Please design the floor plate of a six-legged motion platform, 50 a year, for dry rooms. Coordinates run from the plate's centre and describe one corner; repeat them at 120° and 240°.

- Two leg feet at (±82, −530), each 38 wide and 72 long in y, with a spigot of 18.96 mm, 3 long. Four M6 screws at ±13, ±27 from its middle reach 8 mm into the plate.
- M12 floor anchor at (64, −390).
- Plug panel, M4 screws at (96, −379) and (128, −379).
- Lead clamps, M4 at (−36.3, −482.2) and (129.2, −486.3). In the third corner the second is at (11.7, −477.8).
- Earth wires, third corner only, M4 at (30, −380), (−10, −404), (47.5, −345.1) and (−27.5, −438.9).

A leg pushes or pulls with up to 4.1 kN. It leans up to 46° sideways, along x, and its side force acts up to 56 mm above the plate. The plate may weigh 60 kg.

The plate has to tie six feet together and hold their threads. S235 plate, laser-cut, suits 50 a year: the outline costs nothing extra, and the seats and threads are finished in one jig.

The outline is a triangle with cut corners. Each short edge is 223 mm, which leaves 10.5 mm beside the feet (164 + 38 = 202). It lies 573 mm from the centre, 7 mm outside the feet's ends.

At 9.53 mm the plate takes the full 8 mm of M6 thread, so the holes are tapped right through and need no nuts below. A straight pull of 4.1 kN is about 1 kN per screw. A leg that leans 46° sideways loads them more: its side force of 2.95 kN, 56 mm up, makes 165 N m and tips the foot over its long edge, 32 mm from the far two screws. Each of these takes 2.6 kN from that and 0.7 kN from the upward pull, together 3.3 kN. Its 8 mm of thread in S235 yields only at about 13 kN. The plate weighs 52 kg.

The feet locate in 19 mm holes with a 0.5 mm lead-in, so the screws needn't position them. The anchor holes are 13.5 mm. All long edges are bevelled by 0.8 mm to take off their sharpness before painting. The feet's seats and holes, all threads and a 12 mm spot round the earth screws at (30, −380) and (−10, −404) are masked for painting: paint would close the spigots' 0.04 mm play, creep under the feet so that their screws slacken, and insulate the earth wires.

The part in CadQuery (millimetres):

```python
"""Base. Painted, except for the feet's seats and holes, all threads and a 12 mm spot round FEED_EARTH and BASE_EARTH."""

import cadquery as cq

LEAD_IN = 0.5  # chamfer on bores, spigots and shaft ends
M4 = 4
M6 = 6
CORNERS = (0, 120, 240)
BASE_REACH, BASE_SHORT, BASE_T = 573, 223, 9.53  # centre to a short edge, and its length
BASE_EDGE = 0.8  # takes the sharpness off the cut edges
FOOT_X, FOOT_Y = 82, 530
ANCHOR_X, ANCHOR_Y, ANCHOR_D = 64, 390, 13.5  # one hole in each corner for an M12 floor anchor, open from above between legs and ring
MOUNT_SPIGOT = 19
MOUNT_HOLES = [(x, y) for x in (-13, 13) for y in (-27, 27)]
P_CLIP_HOLE_AT = -12.5
EARTH_CLIP_HOLE_AT = -9
BASE_CLAMP_X, BASE_CLAMP_Y = 58, 50  # from the foot
# the turn of a lead's clamp on the base, which makes its slack loop bow away from the foot
INNER_LOOP, OUTER_LOOP = 10, 30  # for leads between the legs of a pair, and outside them
PANEL_X = 112
PANEL_Y = 392
PANEL_SCREWS = [(-16, 13), (16, 13)]
EARTH_TAIL = 38
LEAD_SIDES = (1, 1, 1, 1, 1, -1)  # the side of each leg on which its leads run
EARTH_LEG = 4  # the ring's earth wire runs down its free side


def pos(x, y, z=0):
    return cq.Location((x, y, z))


def rot(angle):
    return cq.Location((0, 0, 0), (0, 0, 1), angle)


def xy(place):
    return place.toTuple()[0][:2]


def base_corners():
    return [xy(rot(a) * pos(side * BASE_SHORT / 2, -BASE_REACH)) for a in CORNERS for side in (-1, 1)]


FEET = [rot(a) * pos(side * FOOT_X, -FOOT_Y, BASE_T) for a in CORNERS for side in (-1, 1)]
ANCHORS = [xy(rot(a) * pos(ANCHOR_X, -ANCHOR_Y)) for a in CORNERS]
PANELS = [rot(a) * pos(PANEL_X, -PANEL_Y, BASE_T) for a in CORNERS]
LOOPS = [OUTER_LOOP if side == (-1, 1)[k % 2] else INNER_LOOP for k, side in enumerate(LEAD_SIDES)]
P_CLIPS = [foot * pos(side * BASE_CLAMP_X, BASE_CLAMP_Y) * rot(side * turn) for foot, side, turn in zip(FEET, LEAD_SIDES, LOOPS)]
FEED_EARTH, BASE_EARTH = FEET[EARTH_LEG] * pos(112, 150) * rot(-40), FEET[EARTH_LEG] * pos(72, 126) * rot(140)
FEED_CLIP, BASE_CLIP = (stud * pos(0, EARTH_TAIL) for stud in (FEED_EARTH, BASE_EARTH))
BASE_M4 = [xy(place) for place in (FEED_EARTH, BASE_EARTH, *[clip * pos(EARTH_CLIP_HOLE_AT, 0) for clip in (FEED_CLIP, BASE_CLIP)],
                                   *[clip * pos(P_CLIP_HOLE_AT, 0) for clip in P_CLIPS], *[panel * pos(x, y) for panel in PANELS for x, y in PANEL_SCREWS])]
FOOT_SPIGOTS = [xy(foot) for foot in FEET]
FOOT_SCREWS = [xy(foot * pos(x, y)) for foot in FEET for x, y in MOUNT_HOLES]

base = (
    cq.Workplane("XY")
    .polyline(base_corners()).close()
    .pushPoints(FOOT_SPIGOTS).circle(MOUNT_SPIGOT / 2)
    .pushPoints(FOOT_SCREWS).circle(M6 / 2)
    .pushPoints(BASE_M4).circle(M4 / 2)
    .pushPoints(ANCHORS).circle(ANCHOR_D / 2)
    .extrude(BASE_T)
)
base = base.edges("%LINE and #Z").chamfer(BASE_EDGE)
# the spigots' bores are the largest holes
base = base.faces(">Z").edges("%CIRCLE").edges(cq.selectors.RadiusNthSelector(-1)).chamfer(LEAD_IN)

result = base
```
